- One of two uprights at the rear of a palletizing robot's welded turning frame. It guides the lift carriage.
- Datum: deck surface and the mast's axis. It stands on the deck and ends at 865 mm, where a cap with a lifting eye closes it.
- Rear face: profile rail 28 mm wide and 840 mm long, from 25 to 865 mm. M8 screws at 80 mm pitch, the first at 85 mm. Rail foot 39 mm behind the axis.
- Front face: a horizontal 80 mm square beam joins at 363 mm.
- Outer flank: M10 brace bolt at 820 mm.
- Inner flank, left mast only: limit switches at 71 and 854 mm, each on two M4 screws 16 mm apart, 2 and 18 mm behind the axis.
- Load per mast: a couple of 2.2 kN m from two guide blocks 190 mm apart, plus a fore-and-aft push 105 mm above the blocks' middle: 4.7 kN at rest, up to 9.5 kN as the robot swings.
- Indoors, dusty. 600 a year.

The rail needs a stiff, straight back and the flanks need threads, so I use 80 × 80 × 10 square tube in S235, sawn to 865 mm. In a swing, the couple and the fore-and-aft push make about 2.2 + 9.5 × 0.105 = 3.2 kN m. On a section modulus near 50 cm³, after corners and holes, that is 64 N/mm².

The 10 mm wall also holds the rail's M8 threads, with 9 mm left under the seat. That seat is 28.1 mm wide and 1 mm deep. It is milled after welding, so it corrects the tube and the weld distortion and gives the rail an edge to lie against.

Brace and switches sit on opposite flanks, and left and right masts are mirrored. I drill and tap these holes through both flanks, so one piece serves either side. The few unused threads cost less than a second part number.

The part in CadQuery (millimetres):

```python
"""Mast, lying down: x runs up from the deck along the mast's axis, and z points to the robot's rear."""

import cadquery as cq

RATIO = 6                                   # of the pantograph
D_TRACK = 730
WRIST_DROP = 190
HEIGHT_RANGE = (-673, 1727)
A_ENDS = [(RATIO * D_TRACK - h - WRIST_DROP) / (RATIO - 1) for h in HEIGHT_RANGE[::-1]]
SEAT = 1                                    # depth of a seat that is milled in a finished weldment
DECK_Z = 140
DECK_T = 25
DECK_TOP = DECK_Z + DECK_T
TUBE, TUBE_WALL, TUBE_R = 80, 10, 15                # masts, rail beams and front posts
MAST_TOP = 1030
BRACE_Z = 985
RAIL_PITCH = 80
RAIL_SEAT_W = 28.1
LIFT_RAIL = 840
LIFT_RAIL_Z = 610
LIFT_PLATE_Z = -105
LIFT = dict(plate=300)
SWITCH_HOLES = 16
SWITCH_Z = 18
OVERTRAVEL = 1.5
LIFT_SWITCHES = [round(z + LIFT_PLATE_Z + s * (LIFT["plate"] / 2 + OVERTRAVEL)) for s, z in zip((-1, 1), A_ENDS)]


def around(middle, points):
    return [(middle[0] + x, middle[1] + y) for x, y in points]


def rail_holes(length):
    count = length // RAIL_PITCH
    return [(k - (count - 1) / 2) * RAIL_PITCH for k in range(count)]


SWITCH_SCREWS = [(0, 0), (0, -SWITCH_HOLES)]


def tube(length, wide, high, wall, r):
    """Rectangular tube along x from 0."""
    bore = (
        cq.Workplane("YZ")
        .rect(wide - 2 * wall, high - 2 * wall)
        .extrude(length)
        .edges("|X")
        .fillet(r - wall)
    )
    return cq.Workplane("YZ").rect(wide, high).extrude(length).edges("|X").fillet(r).cut(bore)


length = MAST_TOP - DECK_TOP
rail = LIFT_RAIL
rail_at = LIFT_RAIL_Z - DECK_TOP
switches = [z - DECK_TOP for z in LIFT_SWITCHES]
braces = [BRACE_Z - DECK_TOP]

seat = (
    cq.Workplane("XY", origin=(0, 0, TUBE / 2 - SEAT))
    .box(length, RAIL_SEAT_W, SEAT, centered=(False, True, False))
)
top = cq.Workplane("XY", origin=(0, 0, TUBE / 2))
flank = cq.Workplane("XZ", origin=(0, -TUBE / 2, 0))

beam = (
    tube(length, TUBE, TUBE, TUBE_WALL, TUBE_R)
    .cut(seat)
    .copyWorkplane(top)
    .pushPoints([(rail_at + x, 0) for x in rail_holes(rail)])
    .hole(8, TUBE_WALL)
    .copyWorkplane(flank)
    .pushPoints([hole for x in switches for hole in around((x, SWITCH_Z), SWITCH_SCREWS)])
    .hole(4, TUBE)
    .copyWorkplane(flank)
    .pushPoints([(x, 0) for x in braces])
    .hole(10, TUBE)
)

result = beam
```
